A 28 mm loudspeaker lies face down in a toy robot's floor and must not rattle or lift. This part holds it from behind, through a foam pad 12 mm across and 2 mm thick that is stuck to the middle of its back. Two posts stand 17.5 mm to either side of the speaker's centre, 4.5 mm across at the top, with pilots for 2.2 mm screws. Their tops are 1.4 mm above the speaker's back, so the pad is squeezed by 0.6 mm and pushes back with about 3 N. The yearly need is 20,000.

A flat bar across the two posts is enough, because the foam takes up the tolerances and the posts set the squeeze. It is 2 mm thick and 6 mm wide, with a 2.4 mm hole over each post.

In the middle it widens to a 13 mm disc, so the whole 12 mm pad is backed. The weakest section is where the disc runs into the bar. There 1.5 N × 11.7 mm bends a section of 6 × 2 mm, which gives 4.4 MPa, little for ABS.

With no ribs or steps, the mould is one flat cavity, gated at the disc's edge. The bar is the same from both sides, so it cannot be fitted wrongly.

The part in build123d (millimetres):

```python
"""Speaker clamp."""

from build123d import *

SIDES = (1, -1)  # left, right
SMALL_CLEAR = 2.4
SPEAKER_PAD_D = 12
CLAMP_SPAN = 35
CLAMP_T = 2


def both(*points):
    """Each point on the left and on the right."""
    return [(side * p[0], *p[1:]) for p in points for side in SIDES]


with BuildPart() as part:
    with BuildSketch():
        SlotCenterToCenter(CLAMP_SPAN, 6)
        Circle(SPEAKER_PAD_D / 2 + 0.5)
        with Locations(*both((CLAMP_SPAN / 2, 0))):
            Circle(SMALL_CLEAR / 2, mode=Mode.SUBTRACT)
    extrude(amount=CLAMP_T)

result = part.part
```
